A brightness knob on the instrument's front turns a potentiometer deep inside, through a long 5 mm rod. This part joins the rod to the potentiometer's 6 mm shaft.

The rod comes out of a fixed-length hollow shaft that turns separately for focus. From the end of that hollow shaft, the rod's tip is at 11 mm, the potentiometer's shaft begins at 12.5 mm, and its threaded bush begins at 26 mm. The part must touch neither hollow shaft nor bush. A lens stands 14 mm from the axis and the deck 17 mm below it.

Turning takes 15 N mm. A user who forces the knob against its end stop may put 10 N on its 15 mm radius. The fitter joins the two shafts in place, with a key from above, and must be able to part them again. We build 100 instruments a year with one each.

Two shafts of different size, nearly end to end, call for a rigid sleeve with a stepped bore. It is turned from 6061, and both bores are reamed in one chucking, so they share an axis.

The sleeve is 20 mm long in a space of 26. Set 1 mm behind the hollow shaft, it stays 5 mm short of the bush. The 6 mm bore is 9 mm deep and takes 8.5 mm of the potentiometer's shaft. The 5 mm bore runs through the other 11 mm and takes 10 mm of the rod.

An M4 set screw holds each shaft about midway along its grip. Both enter from the same side, so the fitter reaches them from above. Forced against the stop, the knob gives 10 x 15 = 150 N mm, or 60 N at the rod's surface.

The 16 mm outside diameter leaves a 5 mm wall at the larger bore. An M4 x 5 set screw has its whole length in thread there and ends flush, and the sleeve clears the lens by 6 mm.

The model, in FreeCAD:

```python
"""Coupling.

The origin is on the axis, in the end toward the potentiometer, 21 mm from the end
of the hollow shaft; z runs back toward the hollow shaft, and y is up.
"""

import FreeCAD as App
import Part
from FreeCAD import Vector

JOURNAL_D = 6
COUPLING_D = 16
ROD_D = 5
COUPLING_L, COUPLING_STEP, COUPLING_SCREWS = 20, 9, (4.5, 15.5)


def tube(d, hole, length):
    return Part.makeCylinder(d / 2, length).cut(Part.makeCylinder(hole / 2, length))


coupling = tube(COUPLING_D, ROD_D, COUPLING_L)
coupling = coupling.cut(Part.makeCylinder(JOURNAL_D / 2, COUPLING_STEP))
for z in COUPLING_SCREWS:
    # from the axis out through the wall on +y
    screw = Part.makeCylinder(4 / 2, COUPLING_D, Vector(0, 0, z), Vector(0, 1, 0))
    coupling = coupling.cut(screw)

result = coupling
Part.show(result)
```
